Design the anticlockwise propeller (seen from above) of a folding quadcopter.
- Thrust: 0.40 N in hover at about 6,700 rpm, up to 0.6 N at about 7,900 rpm. Long flight time matters most.
- Datum: the shaft axis, z = 0 on the upper bearing's face, in mm.
- Drive: a steel hexagon 3 across flats, from z = 0 to 6.6, with an M1.6 thread in its top.
- The screw is 5 long under a head of 3.2 diameter. Users undo it to change the propeller.
- A motor cap beside the shaft rises to z = 5 and reaches from radius 3.8 out to radius 17.3.
- The nearest other propeller axis is 132 away, with a propeller of the same diameter.
- It hits furniture and fingers, and must not shatter.
- 200,000 a year.

Long flight asks for the largest disc that fits. With axes 132 mm apart I choose 124 mm, which leaves 8 mm between tips. The two blades are widest near the root, 20 mm at 18 mm radius, and pitched at up to 14 degrees. They thin from 1.9 mm at the hub to about 1 mm at the tip.

Polypropylene bends on impact and springs back. It is moulded in two mould halves whose parting follows the twisted blades.

The motor cap stands in the way, so a long hub lifts the blades to z = 12. Their lowest edges pass about 3 mm above the cap. The hub fits over the steel hexagon with 0.04 mm play at its top and widens downward, so it slides on easily and leaves the mould. A 1.2 mm floor lies under the screw head, which is sunk in a recess. That leaves 3.8 mm of screw in the thread.

The part in FreeCAD (millimetres):

```python
"""Propeller A. Turns anticlockwise. The upper bearing's face, the brief's z = 0, lies at z = 43 here."""

import math
import FreeCAD as App
import Part
from FreeCAD import Vector

RIB_DRAFT = math.tan(math.radians(0.7))
HEX = 3
HEX_TOP = 49.6
PROP_SCREW = 1.6
BLADE = [(0, 5.5, 5.5, 0, 1.9), (6, 5.8, 6.9, 8, 1.8), (12, 7, 10.4, 12.5, 1.6), (18, 7.7, 12.3, 13, 1.45), (24, 7.8, 11.7, 13.5, 1.35),
         (31, 7.3, 10.3, 14, 1.25), (38, 6.7, 8.9, 13.5, 1.2), (46, 5.9, 7.4, 12.5, 1.1), (54, 5.2, 5.9, 11.5, 1.05), (62, 4.5, 4.5, 10, 1), (70, 3.7, 3.1, 9, 1)]
PROP_R, TIP_HALF, TIP_R, BLADE_EDGE, CAMBER, BLADE_Z = 62, 3.3, 5, 0.6, 0.03, 55
STEM_D, STEM_BOTTOM, HUB_RECESS, HUB_FLOOR, HUB_FLARE = 6.2, 43.5, 4.2, 1.2, 2.6


def both(half):
    """A whole outline from its right half."""
    return [*half, *[(-x, *rest) for x, *rest in reversed(half) if x]]


def pin(d, root, tip, draft=RIB_DRAFT):
    """A boss, peg or cored hole along z: d at the tip, wider at the root by the draft."""
    high, base, way = abs(tip - root), Vector(0, 0, root), Vector(0, 0, tip - root)
    if draft:
        return Part.makeCone(d / 2 + draft * high, d / 2, high, base, way)
    return Part.makeCylinder(d / 2, high, base, way)


def blade_lines(hand):
    """For each station from tip to tip: x, and (y, z, thickness) at one edge, the middle and the other edge."""
    stations = []
    for way, rows in ((-1, BLADE[:0:-1]), (1, BLADE)):
        for r, lead, trail, pitch, thick in rows:
            rise = math.tan(math.radians(pitch))
            arch = CAMBER * (lead + trail) * min(r / 12, 1)
            line = [(-trail, -trail * rise - arch, BLADE_EDGE), ((lead - trail) / 2, (lead - trail) / 2 * rise, thick), (lead, lead * rise - arch, BLADE_EDGE)]
            stations.append((way * r, sorted((way * hand * y, BLADE_Z + z, t) for y, z, t in line)))
    return stations


def spline(points):
    """A smooth edge through the points."""
    curve = Part.BSplineCurve()
    curve.interpolate(points)
    return curve.toShape()


def hexagon(flat, z):
    """A closed hexagon at height z, flat from its centre to each side, with a corner on +x."""
    r = flat / math.cos(math.radians(30))
    corners = [Vector(r * math.cos(math.radians(60 * k)), r * math.sin(math.radians(60 * k)), z) for k in range(6)]
    return Part.makePolygon([*corners, corners[0]])


hand = 1

sections = []
for x, line in blade_lines(hand):
    upper, lower = ([Vector(x, y, z + side * t / 2) for y, z, t in line] for side in (1, -1))
    sections.append(Part.Wire([spline(upper), Part.LineSegment(upper[-1], lower[-1]).toShape(),
                               spline(lower[::-1]), Part.LineSegment(lower[0], upper[0]).toShape()]))
part = Part.makeLoft(sections, True, False, False, 8)

# Blade tips, with rounded corners
corners = [Vector(x, y, BLADE_Z - 8) for x, y in both([(40, 16), (PROP_R, TIP_HALF), (PROP_R, -TIP_HALF), (40, -16)])]
trim = Part.Face(Part.makePolygon([*corners, corners[0]])).extrude(Vector(0, 0, 13))
tip_edges = [e for e in trim.Edges if abs(e.CenterOfMass.x) > PROP_R - 1 and e.BoundBox.ZLength > 12]
part = part.common(trim.makeFillet(TIP_R, tip_edges))

# Stem and hub
part = part.fuse(pin(STEM_D - 0.15, BLADE_Z, STEM_BOTTOM))
part = part.fuse(pin(STEM_D - 0.15, BLADE_Z - 0.3, BLADE_Z - 0.3 - HUB_FLARE, 0.6))
part = part.cut(pin(HUB_RECESS - 0.1, BLADE_Z + 2, HEX_TOP + HUB_FLOOR))
part = part.cut(pin(PROP_SCREW + 0.2, BLADE_Z, HEX_TOP, 0))

# Hexagonal socket, wider at its mouth
flat = HEX / 2 + 0.02
widening = (HEX_TOP - STEM_BOTTOM) * math.tan(math.radians(0.55))
part = part.cut(Part.makeLoft([hexagon(flat, HEX_TOP), hexagon(flat + widening, STEM_BOTTOM)], True, True))
part = part.cut(pin(HEX, STEM_BOTTOM, STEM_BOTTOM + 0.5, 0.9))

result = part
Part.show(result)
```
